Two of these, one at each end of a motor's belt pulley, keep the belt from running off. The outer one comes off whenever the belt is changed. 1,200 a year.

- Pulley: 17 mm long, 30.7 mm over the teeth, with three M3 threads in each end on a 20 mm circle, at 60, 180 and 300 degrees from the keyway.
- Belt: 15 mm wide; its back runs at 34.1 mm diameter.
- Shaft: 14 mm, passing through. Its key is 5 mm wide, with its top 9 mm from the axis.
- Screws: M3 button heads, 1.65 mm high.
- From the pulley's outer end to the housing's cover there are 4 mm, heads included.
- The inner one is already on the pulley when the motor is fitted, and passes through a 38 mm hole.
- 3,000 rpm; only light side push from the belt.

With so light a push, 1 mm aluminium sheet is enough, and a laser cuts the whole part in one go without a tool. Flange and screw head together take 2.65 mm of the 4 mm.

The outside is 36 mm, so the rim stands about 1 mm above the belt's back and still passes the 38 mm hole. The 14.4 mm centre hole locates on the shaft with 0.2 mm all round, so the rim runs true enough although the screw holes have clearance. On one side the hole opens into a notch 6 mm wide that reaches 9.8 mm from the axis and passes over the key.

Three 3.4 mm holes match the pulley's threads and leave 1.1 mm to the centre hole. The part is the same from both faces, so one drawing serves both ends.

The part in FreeCAD (millimetres):

```python
"""Pulley flange. Screwed on, so that the belt slides off once the outer one is removed."""

from math import cos, radians, sin

import FreeCAD as App
import Part
from FreeCAD import Vector

MOTOR_400 = {"shaft": 14, "key": (5, 14, 3)}  # DIN 6885 key
LEAD_IN = 0.5
RUN_PLAY = 0.2
CLEARANCE = {2: 2.2, 2.5: 2.7, 3: 3.4, 4: 4.5, 5: 5.5}
FLANGE = 36
FLANGE_THICK = 1
FLANGE_SCREW = 3
FLANGE_CIRCLE = 20
FLANGE_SCREWS = [(FLANGE_CIRCLE / 2 * cos(radians(a)), FLANGE_CIRCLE / 2 * sin(radians(a))) for a in (60, 180, 300)]


def hub_keyway(key, shaft):
    """How far a hub's keyway reaches from the axis."""
    return shaft / 2 - key[2] + key[0] + 0.3


def flange_hole():
    """It centres on the motor's shaft and passes over the key."""
    key, shaft = MOTOR_400["key"], MOTOR_400["shaft"]
    reach = hub_keyway(key, shaft) + LEAD_IN
    wide = key[0] + 2 * LEAD_IN
    keyway = Part.makeBox(reach, wide, FLANGE_THICK, Vector(0, -wide / 2, 0))
    corners = [e for e in keyway.Edges
               if abs(e.CenterOfMass.x - reach) < 1e-6 and abs(e.CenterOfMass.z - FLANGE_THICK / 2) < 1e-6]
    keyway = keyway.makeFillet(LEAD_IN, corners)
    return [Part.makeCylinder(shaft / 2 + RUN_PLAY, FLANGE_THICK), keyway]


flange = Part.makeCylinder(FLANGE / 2, FLANGE_THICK)
for hole in flange_hole():
    flange = flange.cut(hole)
for x, y in FLANGE_SCREWS:
    flange = flange.cut(Part.makeCylinder(CLEARANCE[FLANGE_SCREW] / 2, FLANGE_THICK, Vector(x, y, 0)))

result = flange.removeSplitter()
Part.show(result)
```
